This is the lower half of a toy dog's hindquarters, which join the chest at a rolling waist and carry two posable legs and a tail drive; datum is the waist's centre, on the joint with the upper half. That half has four bosses for 2 mm tapping screws, 4.4 mm across and reaching 0.8 mm below the joint: two 10 mm back, 13 mm to each side, and two 38 mm back, 7.4 mm to each side. The chest's rear wall, 1.8 mm thick, has a 21.3 mm bore; at 10° of roll a ledge 13.3 to 15.5 mm out must stop the rump, and a drive rod passes through the middle. Hip pivots of 12 mm lie across, 21.3 mm back, each with a 12 × 1.5 mm rubber ring, a 17 mm flange starting 21.2 mm from the middle, and a lug 11 mm long and 6 wide, to be stopped 34° behind straight down. A lever's foot, 3.15 mm across and 3 long, turns upright 32 mm back, its shoulder 6 mm below the joint. A leg may be pulled sideways with 90 N, 46.6 mm from its hip. 100,000 a year.

Pivots and waist are all trapped between two half shells, so this half carries half of each bearing. It is moulded in ABS with a 1.8 mm wall.

At each hip the wall thickens to 3.9 mm, because the pull makes a moment of 4.2 N m there. The bore is 12.3 mm, with a 14.55 mm seat that squeezes the rubber ring. Both flare at the joint so that the ring is drawn in as the shells close. A rib meets each leg's lug when the dog stands.

At the waist a half spigot of 21 mm turns in the chest's bore, with a flange behind the chest's wall and a lug for the roll stop. Its 18.4 mm bore leaves room for the rod.

Four tubes take the screws from below, and ribs tie the front two to flank and waist. The lever's foot turns in a slim tube, cored down to the inside of the wall.

The model, in FreeCAD:

```python
"""Lower rump."""

import math
import FreeCAD as App
import Part
from FreeCAD import Vector

WALL = 1.8
DRAFT = 1.0
PLAY = 0.15  # a side, in moulded running fits
FAR = 45  # past the outside of every shell
CLEAR = 2.2
BOSS = 4.4
WELL, TUBE = 4.4, 6.8  # recess for a screw's head, and the tube round it
SEAT, SOCKET = 1.4, 0.8  # floor under the head, and the socket that locates the boss
RUMP = ((-4, 18, 15.5, 20.5, 2, 2.8), (0, 19.5, 16.5, 21, 2, 2.8), (9, 23, 19.5, 22, 2.2, 2.7), (20, 25, 23, 24, 2.6, 2.6),
        (30, 24, 22.5, 22.5, 2.6, 2.6), (38, 17, 15.5, 15.5, 2.6, 2.6), (42.5, 0, 0, 0, 2.5, 2.5))
BODY_HIGH, BODY_PITCH = 56.8, 4
WAIST_GAP, WAIST_SPIGOT, WAIST_FLANGE = 0.15, 10.5, 12.3  # radii of spigot and flange
WAIST_LUG = 15.5
WAIST_LUG_HIGH = 2.4
RUMP_POSTS = ((10, 13, 0), (10, -13, 0), (38, 7.4, 0), (38, -7.4, 0))
HIP_X, HIP_FACE = 21.3, 25.3
PIVOT = 12
PIVOT_PAD = 18
PIVOT_WALL = 3.9
PIVOT_FLANGE = 17
FLANGE_THICK = 2.7
STOP_LUG = 11
STOP_LUG_WIDE = 6
STOP_RIB = 3
RING_SEAT = 14.55
RING_GROOVE = 1.9
LEAD_IN = 0.5  # where a ring meets the edge of its seat
KNEE_X, KNEE_BEND, KNEE_ON_SHIN = 14, 23, (-31.8, 7.2)
REAR_R = 18.5
TAIL_X = 32
TAIL_POST = 4
TAIL_STEP = -6


def polar(r, angle, about=(0, 0)):
    return (about[0] + r * math.cos(math.radians(angle)), about[1] + r * math.sin(math.radians(angle)))


def bearing(a, b):
    return math.degrees(math.atan2(b[1] - a[1], b[0] - a[0]))


def both_sides(points):
    """A closed outline from its half at positive second coordinates."""
    return [*points, *((u, -v) for u, v in reversed(points) if v)]


SLOPE = math.tan(math.radians(DRAFT))
BODY = App.Placement(Vector(0, 0, BODY_HIGH), App.Rotation(Vector(0, 1, 0), BODY_PITCH))
HIP = BODY.multVec(Vector(HIP_X, 0, 0))
REAR_AXLE = polar(math.hypot(*KNEE_ON_SHIN), KNEE_BEND + bearing(KNEE_ON_SHIN, (0, 0)), (KNEE_X, 0))
THIGH_LEAN = math.degrees(math.acos((HIP.z - REAR_R) / math.hypot(*REAR_AXLE))) - bearing((0, 0), REAR_AXLE)
PIVOT_LONG = PIVOT_WALL + PLAY  # from the body's face to the pivot's flange


def section_at(rows, x):
    """A form's row at x. The squares of its three radii run on smooth curves, so a radius of 0 closes it as a dome."""
    xs = [row[0] for row in rows]
    k = min(max(sum(1 for v in xs if v <= x) - 1, 0), len(xs) - 2)
    h, t, out = xs[k + 1] - xs[k], (x - xs[k]) / (xs[k + 1] - xs[k]), []
    for column in range(1, 6):
        v = [row[column] ** (2 if column < 4 else 1) for row in rows]
        slopes = []
        for i in (k, k + 1):
            j = min(max(i, 1), len(xs) - 2)
            a, b = (v[j] - v[j - 1]) / (xs[j] - xs[j - 1]), (v[j + 1] - v[j]) / (xs[j + 1] - xs[j])
            slopes.append(a + (b - a) * (2 * xs[i] - xs[j - 1] - xs[j]) / (xs[j + 1] - xs[j - 1]))
        value = (1 + 2 * t) * (1 - t) ** 2 * v[k] + t * t * (3 - 2 * t) * v[k + 1] + h * t * (1 - t) * ((1 - t) * slopes[0] - t * slopes[1])
        out.append(math.sqrt(max(value, 0)) if column < 4 else value)
    return out


def inset(rows, wall):
    """The rows of the surface that lies wall inside a form."""
    steps = [polar(wall, angle) for angle in range(-80, 81, 10)]
    return [(row[0], *(min(section_at(rows, row[0] + dx)[c] - dr for dr, dx in steps) for c in range(3)), *row[4:]) if row[1]
            else (row[0] - wall, *row[1:]) for row in rows]


def skin(rows, wall=0):
    """A smooth closed body that has the form's shape below its seam, and leans in from the seam for draft."""
    rows, wires = inset(rows, wall) if wall else rows, []
    for k in range(26):
        x = rows[0][0] - (rows[-1][0] - rows[0][0]) * math.cos(math.radians(90 + 88 * k / 25))
        half, up, down, n_up, n = section_at(rows, x)
        points = []
        for angle in range(-90, 270, 15):
            c, s = polar(1, angle)
            r = (abs(c) ** n + abs(s) ** n) ** (-1 / n)
            points.append(Vector(x, (half - 1.5 * SLOPE * down * r * s) * r * c, -down * r * s))
        curve = Part.BSplineCurve()
        curve.interpolate(Points=points, PeriodicFlag=True, Parameters=[float(i) for i in range(25)])
        wires.append(Part.Wire([curve.toShape()]))
    return Part.makeLoft(wires, True, False, False, 8)


def box(x0, x1, y0, y1, z0, z1):
    return Part.makeBox(x1 - x0, y1 - y0, z1 - z0, Vector(x0, y0, z0))


def rod(start, end, d):
    way = Vector(*end) - Vector(*start)
    return Part.makeCylinder(d / 2, way.Length, Vector(*start), way)


def pin(at, z0, z1, d):
    return rod((*at[:2], z0), (*at[:2], z1), d)


def post(at, tip, root, d, draft=DRAFT):
    """A round post or core pin along Z, d across at its tip and wider toward its root."""
    long = abs(root - tip)
    return Part.makeCone(d / 2, d / 2 + long * math.tan(math.radians(draft)), long, Vector(*at[:2], tip), Vector(0, 0, root - tip))


def rib(x0, x1, y0, y1, tip, root, draft=DRAFT):
    """A rib or block along Z, of these sizes at its tip and wider toward its root."""
    (x0, x1), (y0, y1), more = sorted((x0, x1)), sorted((y0, y1)), abs(root - tip) * math.tan(math.radians(draft))
    wires = []
    for z, e in ((tip, 0), (root, more)):
        corners = [Vector(x0 - e, y0 - e, z), Vector(x1 + e, y0 - e, z), Vector(x1 + e, y1 + e, z), Vector(x0 - e, y1 + e, z)]
        wires.append(Part.makePolygon(corners + corners[:1]))
    return Part.makeLoft(wires, True, True)


def prism(points, start, end):
    """An outline in XZ, extruded along Y from start to end."""
    corners = [Vector(x, start, z) for x, z in points]
    return Part.Face(Part.makePolygon(corners + corners[:1])).extrude(Vector(0, end - start, 0))


def beyond():
    """All that lies across the seam from the shell."""
    return box(-2 * FAR, 2 * FAR, -2 * FAR, 2 * FAR, 0, 2 * FAR)


def tubes(posts):
    return [post(p, p[2], -FAR, TUBE) for p in posts]


def wells(posts):
    """Recess, clearance hole and locating socket of each screw."""
    return [post(p, p[2] - SOCKET - SEAT, -FAR, WELL).fuse([pin(p, p[2] - 3, p[2], CLEAR), pin(p, p[2] - SOCKET, p[2] + 1, BOSS + 0.1)]) for p in posts]


def waist_slab(x0, x1):
    """A plate across the body from x0 to x1 at the seam; it thins away from the seam."""
    lean = FAR * SLOPE * 0.7
    return prism([(x0 - lean, FAR), (x1 + lean, FAR), (x1 - lean, -FAR), (x0 + lean, -FAR)], -FAR, FAR)


def stop_rib(x, face, angle):
    """The rib that a pivot's lug meets when it points angle to the rear of straight down."""
    (xa, za), (xb, zb) = (polar(STOP_LUG_WIDE / 2, angle - 180, polar(r, angle - 90, (x, 0))) for r in (PIVOT / 2, STOP_LUG - 0.2))
    inner, more = abs(face) - PIVOT_LONG - FLANGE_THICK, 0.6 * FAR * SLOPE
    stop = prism([(xa, za), (xb, zb), (xb + more, -FAR), (xa - more, -FAR)], -FAR, FAR)
    stop = stop.common(rib(xb - STOP_RIB, xb + 2, math.copysign(inner, face), math.copysign(FAR, face), 0, -FAR))
    return stop.cut(rod((x, -FAR, 0), (x, FAR, 0), PIVOT_FLANGE + 0.5))


def pivot_pads(x, face, angle):
    """The thickened walls behind a pair of leg pivots, with their stops."""
    inner, half = face - PIVOT_WALL, STOP_LUG + 0.5
    return [s for way in (-1, 1) for s in (rib(x - half, x + half, way * inner, way * FAR, 0.5, -FAR, 0.6), stop_rib(x, way * face, angle))]


def pivot_seat(x, d, start, end):
    """A bore across the seam, flared there so that it draws the pivot or its ring in as the shells close."""
    flare = both_sides([(x - d / 2 - LEAD_IN, 0), (x - d / 2 + LEAD_IN, 3.6 * LEAD_IN), (x + d / 2 - LEAD_IN, 3.6 * LEAD_IN), (x + d / 2 + LEAD_IN, 0)])
    return rod((x, start, 0), (x, end, 0), d).fuse(prism(flare, start, end))


def pivot_bores(x, face):
    return [pivot_seat(x, d, *sorted((way * (face + 1), way * (face - deep))))
            for way in (-1, 1) for d, deep in ((PIVOT + 2 * PLAY, PIVOT_WALL + 0.5), (RING_SEAT, RING_GROOVE))]


def waist_spigot():
    """One half of the hollow spigot that the chest closes on, with its flange and stop lug."""
    back = -WAIST_GAP - WALL - 2 * PLAY
    spigot = rod((back - WALL - 1, 0, 0), (0, 0, 0), 2 * WAIST_FLANGE)
    spigot = spigot.fuse(box(back - WALL - 1, 0, 0, WAIST_LUG, -WAIST_LUG_HIGH, WAIST_LUG_HIGH))
    spigot = spigot.common(waist_slab(back - WALL, back))
    return spigot.fuse(rod((back - 0.5, 0, 0), (WAIST_GAP + 1, 0, 0), 2 * WAIST_SPIGOT))


def spigot_bore():
    return rod((-8, 0, 0), (WAIST_GAP + WALL + 0.5, 0, 0), 2 * (WAIST_SPIGOT - 1.3))


def rump_blank():
    blank = skin(RUMP).common(waist_slab(WAIST_GAP, 2 * FAR))
    return blank.fuse([rod((HIP_X, -HIP_FACE, 0), (HIP_X, HIP_FACE, 0), PIVOT_PAD), waist_spigot()])


def rump_room():
    room = skin(RUMP, WALL).common(waist_slab(WAIST_GAP + WALL, 2 * FAR))
    room = room.cut(pivot_pads(HIP_X, HIP_FACE, THIGH_LEAN + BODY_PITCH))
    return room.fuse(beyond())


def rump_gussets():
    """Ribs that tie the two front posts to the flank and to the waist."""
    return [rib(*sides, -0.5, -FAR, 0.6) for x, y, z in RUMP_POSTS[:2] for sides in ((x - 0.5, x + 0.5, y, 3 * y), (0, x, y - 0.5, y + 0.5))]


room = rump_room()
room = room.cut([*tubes(RUMP_POSTS), *rump_gussets(), post((TAIL_X, 0), TAIL_STEP - 0.1, -FAR, TAIL_POST + 1.4)])
rump = rump_blank().cut(room)
rump = rump.cut([*wells(RUMP_POSTS), *pivot_bores(HIP_X, HIP_FACE), spigot_bore()])
rump = rump.cut(post((TAIL_X, 0), TAIL_STEP - 14, TAIL_STEP, TAIL_POST - 1).common(skin(RUMP, WALL)))  # foot bearing of the tail lever, cored down to the wall

result = rump.removeSplitter()
Part.show(result)
```
